Two of these, standing upright, give depth to the arm of a swinging side cutter and carry the hinge of its cutter head. 120 a year, for wet grass and dust.

Datum: the swing axis, x along the arm, z up from the arm's base, in mm. The arm's flat top has its underside at z 102. Between the cheeks sits a swivel housing with a 96 flange from z 92 to 102, and the cheeks' outer faces are 105 apart.

The head's hinge pin has a 16 shoulder that must stand square on the cheek's outer face at (175, 40), with an M12 thread going through. The head weighs 16 kg and hangs 283 beyond the pin; each cheek gets about 350 N there.

At the end of the swing a polyurethane buffer, 40 across, lands on one cheek at (115, 76).

The housing's flange decides the thickness. It is 96 wide and the outer faces are 105 apart, so 4.5 mm is all there is on each side. I use 4 mm S235, which leaves 0.5 mm.

Each cheek is a flat laser cutting, welded along its top edge under the arm from x −25 to 199. It is 35 mm deep at its inboard end and grows to 84 at the hinge, where the pin sits low. The lower edge stays below the whole landing area of the buffer, so the buffer meets solid sheet.

The hole is 12.2 mm: only the pin's thread passes, and its shoulder clamps against the face. Bearing under 350 N is 350 / (12 × 4) = 7 MPa. The outline is symmetrical in thickness, so one cutting serves both sides.

The model, in OpenSCAD:

```openscad
// Swing cheek, drawn lying flat: x is the datum's x, y is the datum's z, and the thickness runs along the model's own z.

$fn = 96;

SWIVEL_FACE = 102;
CHEEK_T = 4;
HEAD_HINGE = [175, 40];

eps = 0.01;

function unit(v) = v / norm(v);

// The arc that rounds corner p, between its neighbours a and b.
function corner(a, p, b, r) =
    let (
        u = unit(a - p),
        v = unit(b - p),
        half = acos(u * v) / 2,
        centre = p + unit(u + v) * r / sin(half),
        start = p + u * r / tan(half) - centre,
        from = atan2(start.y, start.x),
        turn = -sign(cross(u, v)) * (180 - 2 * half),
        n = max(4, ceil($fn * abs(turn) / 360))
    )
    [for (i = [0 : n]) centre + r * [cos(from + turn * i / n), sin(from + turn * i / n)]];

// A closed outline; a point's third number rounds that corner.
module outline(points) {
    n = len(points);
    xy = [for (p = points) [p[0], p[1]]];
    polygon([
        for (i = [0 : n - 1])
            each len(points[i]) > 2
                ? corner(xy[(i + n - 1) % n], xy[i], xy[(i + 1) % n], points[i][2])
                : [xy[i]]
    ]);
}

module plate(points, t) {
    linear_extrude(t) outline(points);
}

module holes(d, z0, z1, points = [[0, 0]]) {
    for (p = points)
        translate([p.x, p.y, z0 - eps])
            cylinder(d = d, h = z1 - z0 + 2 * eps);
}

module swing_cheek() {
    x = HEAD_HINGE.x;
    z = HEAD_HINGE.y;
    top = SWIVEL_FACE;
    difference() {
        plate([
            [-25, top],
            [-25, top - 35, 10],
            [90, top - 55, 30],
            [x - 20, z - 22, 20],
            [x + 24, z - 22, 16],
            [x + 24, top]
        ], CHEEK_T);
        holes(12.2, 0, CHEEK_T, [HEAD_HINGE]);
    }
}

swing_cheek();
```
